Two steel jaws slide sideways out of the front of a gripper's drive housing, and the slot they run in has to be kept free of chips. The housing's front face, seen from the drive axis, reaches from z -18.5 to +18 and lies in a body mouth 88 mm wide; the slot across it is 15 mm high and centred on the axis. Closed, each jaw's stem stands at 13.5 to 28.3 mm from the middle, with foot radii of 1 mm inside and 2.1 mm outside that begin 0.2 mm behind the face. It moves 0.5 mm inward and 5.6 mm outward. Behind the face the jaw's neck is wider, 5 to 38 mm when closed. M2.5 threads sit at x 0 and ±39.7, z ±13.5, and 4 mm is free in front. The jaws are already in place when the cover goes on; 300 a year, in coolant mist.

With the jaws in place, a plate with closed windows could not be fitted. This one has two windows open at the top, so it slides up from below past both stems. It is laser cut from 2 mm stainless 304, which stands chips and coolant without a coating that could wear off.

Each window runs from 12.2 to 35.6 mm from the middle. The stem sweeps 13.0 to 33.9 mm, and the rest is room for its foot radii. At both ends of the stroke the jaw's wider neck still overlaps the window from behind, by at least 1.6 mm, so the gap is shut without a seal. Fine mist can still creep in.

The windows reach down to z -7.7, just below the slot, and leave a strip 10.8 mm high that ties the plate together. It is 87.6 mm wide, with 0.2 mm of play a side in the mouth. Six countersunk screws lie flush, clear of the jaws.

The model, in build123d:

```python
"""Wedge cover, drawn lying flat: y is the height z from the drive axis, and z runs forward from the housing's front face."""

from build123d import *

CLEARANCE = {2: 2.2, 2.5: 2.9, 4: 4.5, 5: 5.5, 6: 6.6, 8: 9}
SUNK_HEAD = {2.5: (5.6, 1.5), 5: (10, 3)}  # diameter, key
MOUTH_HALF = 44
SHEET_T = 2
LID_PLAY, LID_R, WINDOW_FROM, WINDOW_TO, WINDOW_R = 0.2, 1, 12.2, 35.6, 0.3  # the wedge cover fills the body's mouth; the jaws' necks shut its two windows from behind
LID_SCREWS = [(x, z) for x in (-39.7, 0, 39.7) for z in (-13.5, 13.5)]
UNIT_BOTTOM = -18.5
GUIDE_TOP = 18
NECK_H = 15


def flipped(corners):
    return [(-c[0], *c[1:]) for c in reversed(corners)]


def both_sides(half):
    return half + flipped(half)


LID_HALF, WINDOW_Z = MOUTH_HALF - LID_PLAY, -NECK_H / 2 - LID_PLAY
LID_OUTLINE = both_sides([(LID_HALF, UNIT_BOTTOM, LID_R), (LID_HALF, GUIDE_TOP, LID_R), (WINDOW_TO, GUIDE_TOP, LID_R), (WINDOW_TO, WINDOW_Z, WINDOW_R),
                          (WINDOW_FROM, WINDOW_Z, WINDOW_R), (WINDOW_FROM, GUIDE_TOP, LID_R)])


def outline(corners, plane=Plane.XY):
    """A sketch on that plane through corners (u, v) or (u, v, radius), counter-clockwise."""
    with BuildSketch(plane, mode=Mode.PRIVATE) as sketch:
        Polygon(*[c[:2] for c in corners], align=None)
        for u, v, r in (c for c in corners if len(c) > 2 and c[2]):
            fillet(sketch.vertices().sort_by_distance((u, v, 0))[0], r)
    return sketch.sketch


def level(z):
    return Plane.XY.offset(z)


corners = LID_OUTLINE
screws = LID_SCREWS

with BuildPart() as cover:
    extrude(outline(corners), amount=SHEET_T)
    with Locations(level(SHEET_T)), Locations(*screws):
        CounterSinkHole(CLEARANCE[2.5] / 2, SUNK_HEAD[2.5][0] / 2, counter_sink_angle=90)

result = cover.part
```
